- Front half of a bench micro motor's holder; the works must stay visible. 10 a year, dry room.
- Datums: x along the shaft from the motor's middle, z up from the base, y from the upright split plane through the shaft. Shaft at z = 14.5 mm.
- Two ball bearings, 6 mm outside, 5 mm outer-ring bore, 1.8 wide, centred at x = ±6.1. The +x one locates the shaft, with about 0.1 play. The −x one needs 0.22 of float and must withdraw endwise.
- Two silicone washers, 6.2 outside, 0.5 thick, at x = ±2.6, gripped at their rims.
- A vibrating tube with wire loops out to 1.9 radius, untouched.
- Through the front: 0.05 wires at (x, z) = (−3, 15.25) and (3, 13.75); 0.5 pins at (−2.85, 13.75) and (2.85, 15.25).
- Rear half: four M1.6 × 8 screws at x = ±3.75, z = 2.4 and 10, heads 3.5 behind the split, about 31 N each.
- Bracket: M2 screw along x, 1.75 from the split, z = 4.8.
- Room: 20 high, 5 forward of the split.

The works must be seen and only ten are needed, so I mill this from acrylic and polish it. The split lies through the shaft, which opens every seat and groove to the cutter.

The bearing seats are 6.04 mm, so the halves meet before they squeeze the rings. The +x seat is 1.9 wide between a shoulder and a 5.6 mm lip, which leaves 0.1 of play. The −x seat is open at the end, and its shoulder stands 0.3 behind the bearing. Grooves of 6.04 × 0.8 squeeze the washers' rims but leave their faces free. Countersinks in the split face lead the washers and the captive bearing in.

A 5 mm bore clears the wire loops by 0.6. Four 0.55 mm holes take wires and pins alike. The half is 3.5 thick, which leaves 0.48 outside the seats. The M1.6 threads run right through for the most grip in soft plastic, and the M2 thread runs the length of the foot.

CAD program (OpenSCAD, mm):

```openscad
// Front half.

$fn = 96;
eps = 0.01;

HALF_T = 3.5;
FOOT_L = 11.5;
FOOT_H = 9.8;
HEAD_L = 14.5;
HEIGHT = 18;
BEVEL = 2;
AXIS_Z = 14.5;
ROOM_D = 5;
SEAT_D = 6.04;  // the halves close on each other, and leave the outer rings round
SEAT_EDGE = 0.1;
SEAT_W = 1.9;  // the far bearing lies between a shoulder and a lip, and takes push and pull on the shaft
LIP_D = 5.6;
LIP_T = 0.2;
NEAR_FLOAT = 0.3;  // the near seat is open, and its shoulder stands this far behind the bearing
GROOVE_W = 0.8;  // grooves for the node supports, as deep as the bearing seats
FLARE_D = 1.3;  // countersinks in the split face lead the supports and the far bearing in
PORT_D = 0.55;  // holes for leads and key pins, above and below each node
PORT_X = 2.85;
PORT_Z = 0.75;
MOUNT_D = 2;
MOUNT_Z = 4.8;
MOUTH = 0.1;
SCREW_D = 1.6;
SCREW_SPAN = 7.5;
SCREW_ROWS = [2.4, 10];
BEARING_W = 1.8;
SUPPORT_X = 2.6;
BEARING_X = HEAD_L / 2 - LIP_T - SEAT_W / 2;
NEAR_SEAT = [-HEAD_L / 2, NEAR_FLOAT + BEARING_W / 2 - BEARING_X];
FAR_SEAT = [BEARING_X - SEAT_W / 2, BEARING_X + SEAT_W / 2];
GROOVES = [for (end = [-1, 1]) [end * SUPPORT_X - GROOVE_W / 2, end * SUPPORT_X + GROOVE_W / 2]];
FLARES = [for (x = [-SUPPORT_X, SUPPORT_X, FAR_SEAT[0] + GROOVE_W / 2], level = [-1, 1])
    [x, AXIS_Z + level * ROOM_D / 2]];
SCREWS = [for (z = SCREW_ROWS, end = [-1, 1]) [end * SCREW_SPAN / 2, z]];
PORTS = [for (end = [-1, 1], level = [-1, 1]) [end * PORT_X, AXIS_Z + level * PORT_Z]];

module body() {
    difference() {
        rotate([90, 0, 0])
            linear_extrude(HALF_T) {
                translate([-FOOT_L / 2, 0])
                    square([FOOT_L, FOOT_H]);
                translate([-HEAD_L / 2, FOOT_H])
                    square([HEAD_L, HEIGHT - FOOT_H]);
            }
        rotate([90, 0, 90])
            linear_extrude(HEAD_L + 2 * eps, center = true)
                polygon([
                    [-HALF_T - eps, HEIGHT - BEVEL - eps],
                    [-HALF_T + BEVEL + eps, HEIGHT + eps],
                    [-HALF_T - eps, HEIGHT + eps]
                ]);
    }
}

// Room for the stator, support grooves, bearing seats and lip
module room() {
    translate([0, 0, AXIS_Z])
        rotate([0, 90, 0])
            rotate_extrude() {
                translate([0, -HEAD_L / 2 - eps])
                    square([ROOM_D / 2, HEAD_L + 2 * eps]);
                for (span = concat([NEAR_SEAT], GROOVES, [FAR_SEAT]))
                    translate([0, span[0]])
                        square([SEAT_D / 2, span[1] - span[0]]);
                translate([0, FAR_SEAT[0]])
                    square([LIP_D / 2, SEAT_W + LIP_T + eps]);
                // Edge of the near seat
                polygon([
                    [0, -HEAD_L / 2 - eps],
                    [SEAT_D / 2 + SEAT_EDGE + eps, -HEAD_L / 2 - eps],
                    [SEAT_D / 2, -HEAD_L / 2 + SEAT_EDGE],
                    [0, -HEAD_L / 2 + SEAT_EDGE]
                ]);
            }
}

module cross_holes(places, d) {
    rotate([90, 0, 0])
        for (p = places)
            translate([p[0], p[1], -eps])
                cylinder(h = HALF_T + 2 * eps, d = d);
}

module lead_ins(places, d) {
    rotate([90, 0, 0])
        for (p = places)
            translate([p[0], p[1], -eps])
                cylinder(h = d / 2 + eps, r1 = d / 2 + eps, r2 = 0);
}

module mount() {
    translate([0, -HALF_T / 2, MOUNT_Z]) {
        rotate([0, 90, 0])
            cylinder(h = FOOT_L + 2 * eps, d = MOUNT_D, center = true);
        for (end = [-1, 1])
            rotate([0, end * 90, 0])
                translate([0, 0, FOOT_L / 2 - MOUTH - eps])
                    cylinder(h = MOUTH + 2 * eps, r1 = MOUNT_D / 2 - eps, r2 = MOUNT_D / 2 + MOUTH + eps);
    }
}

difference() {
    body();
    room();
    // Screw holes and ports, across the half
    cross_holes(SCREWS, SCREW_D);
    cross_holes(PORTS, PORT_D);
    // Lead-ins in the split face
    lead_ins(FLARES, FLARE_D);
    lead_ins(SCREWS, SCREW_D + 2 * MOUTH);
    // Mounting thread, along the foot
    mount();
}
```
